- Rear wheel centre for a 1:24 toy sports car; it should look like a spoked alloy wheel and fit either side.
- Datum: the tyre's inner face, measured outward along the axle; mm.
- Axle: steel, 2 across, its end knurled to 2.1, ending at 11.5. It drives the wheel.
- Gearbox wall at -2: the hub limits the axle's end play against it.
- Tyre: soft, 14 wide, 23.6 bore. Both shoulders are recessed to 25.7 across, 1 deep. Two slots, 2 wide and 25.2 across, run along the bore.
- Load: 25 N up at 7; up to 18 mN m if one wheel has all the grip.
- Dust and splashes.
- 400,000 a year, two per car.

The hub has to grip a knurl for years without splitting, so I choose polypropylene, which is tough and gives a little. The bore is 1.95 mm, 0.15 mm tight on the knurl, and the boss round it is 4.6 mm across.

The bore runs from -1.8 to 11.5, so the wheel's load falls within its length and doesn't pry it off. Its blind end bottoms on the axle. The boss then stands 0.2 mm off the gearbox wall, and no separate washer is needed.

The rim is 24.2 mm across, so the tyre sits stretched by 0.6 mm. An outer lip of 25.6 mm stops it, and a lower bead of 25 mm on the inner side lets it be pulled over. Two ribs, 2 mm wide and 0.5 mm high, drive it through its slots.

Five windows leave five spokes. The disc is only about 1.5 mm thick, so a 0.8 mm rib, 4 mm deep, stands behind each spoke where it isn't seen. If it were as thick as the rim's wall, its mark might be seen, though: 1.2 mm is 80% of the disc's thickness, and above about 60% polypropylene tends to sink, here in a line down the face of each spoke. 0.8 mm is 53%.

The part in build123d (millimetres):

```python
"""Rear hub."""

import math
from build123d import *

WALL = 1.5
THIN = 1.2
DRAFT = 0.6  # degrees
LEAD_IN = 0.3
TYRE_W = 14
TRACK = 64
RIM_D = 24.2
RIM_LIP_D = 25.6
RIM_LIP_W = 1
RIM_KEY = (2, 0.5)  # width and height of two ribs that drive the tyre
SPOKES = 5
SPOKE_RIB = (0.8, 4)  # thickness, thin enough not to sink the spoke's face, and how deep it stands behind a spoke
AXLE_L = 73  # the hubs bottom on its ends
AXLE_FLOAT = 0.2  # at each hub
KNURL_BORE = 1.95  # pressed onto the axle's knurl, which stands to 2.1
GEARBOX = (23, -10.2, 31.2)  # half width, rear, front


def level(z, way=1, x=0, y=0):
    return Plane((x, y, z), (1, 0, 0), (0, 0, math.copysign(1, way)))


def outline(points, r=0, grow=0):
    with BuildSketch() as sketch:
        add(Face(Wire.make_polygon(points if Face(Wire.make_polygon(points)).normal_at().Z > 0 else points[::-1])))
        if grow:
            offset(amount=grow, kind=Kind.INTERSECTION)
        if r:
            fillet(sketch.vertices(), r)
    return sketch.sketch


def block(x0, x1, y0, y1, z0, z1, r=0, draft=DRAFT):
    """A rib or pocket that narrows from z0 to z1."""
    with BuildPart() as solid:
        with BuildSketch(level(z0, z1 - z0, (x0 + x1) / 2, (y0 + y1) / 2)):
            RectangleRounded(abs(x1 - x0), abs(y1 - y0), r) if r else Rectangle(abs(x1 - x0), abs(y1 - y0))
        extrude(amount=abs(z1 - z0), taper=draft)
    return solid.part


def cone(d, plane, length, draft=DRAFT):
    """A round boss, d across at its tip, that widens toward the plane."""
    return Solid.make_cone(d / 2 + length * math.tan(math.radians(draft)), d / 2, length, plane) if draft else Solid.make_cylinder(d / 2, length, plane)


def post(x, y, d, root, tip, draft=DRAFT):
    return cone(d, level(root, tip - root, x, y), abs(tip - root), draft)


def bore(x, y, d, mouth, end, lead_in=LEAD_IN):
    """A cored hole with a lead-in at its mouth."""
    plane = level(mouth, end - mouth, x, y)
    return Solid.make_cylinder(d / 2, abs(end - mouth), plane).fuse(Solid.make_cone(d / 2 + lead_in, d / 2, lead_in, plane))


def pair(shape):
    return [shape, shape.mirror(Plane.YZ)]


def turned(points):
    """A section (r, z) revolved about z."""
    with BuildPart() as solid:
        with BuildSketch(Plane.XZ):
            add(outline(points))
        revolve(axis=Axis.Z)
    return solid.part


def wheel_disc():
    """Rim and spokes; z runs outward from the tyre's inner face."""
    r, lip, face = RIM_D / 2, TYRE_W - RIM_LIP_W, TYRE_W - 1.2
    bead = [(r - THIN + 0.1, 0.1), (r + 0.1, 0.1), (r + 0.4, RIM_LIP_W - 0.3), (r + 0.4, RIM_LIP_W), (r, RIM_LIP_W)]  # the tyre is stretched over it
    with BuildPart() as wheel:
        add(turned([*bead, (r, lip), (RIM_LIP_D / 2, lip), (RIM_LIP_D / 2, TYRE_W - 0.1), (r - 0.8, TYRE_W - 0.1), (r - 1.3, face), (0, face + 0.5), (0, face - 1), (r - THIN - 0.05, face - WALL)]))
        add(pair(block(r - 0.4, r + RIM_KEY[1], -RIM_KEY[0] / 2, RIM_KEY[0] / 2, RIM_LIP_W + 1, lip, draft=0)))
        with BuildSketch(level(face - 2)):
            with PolarLocations(0, SPOKES):
                add(outline([(5, -1.5), (9.2, -4.4), (10.3, 0), (9.2, 4.4), (5, 1.5)], 0.6))
        extrude(amount=4, mode=Mode.SUBTRACT)
        with PolarLocations(0, SPOKES, 180 / SPOKES):
            add(block(1.8, r - 0.7, -SPOKE_RIB[0] / 2, SPOKE_RIB[0] / 2, face - 0.7, face - WALL - SPOKE_RIB[1]))
    return wheel.part


inner = GEARBOX[0] + AXLE_FLOAT - (TRACK - TYRE_W) / 2
with BuildPart() as hub:
    add(wheel_disc())
    add([post(0, 0, 4.6, TYRE_W - 2, inner), post(0, 0, 5, TYRE_W - 2, TYRE_W - 0.2, 15)])
    add(bore(0, 0, KNURL_BORE, inner, AXLE_L / 2 - (TRACK - TYRE_W) / 2), mode=Mode.SUBTRACT)

result = hub.part
```
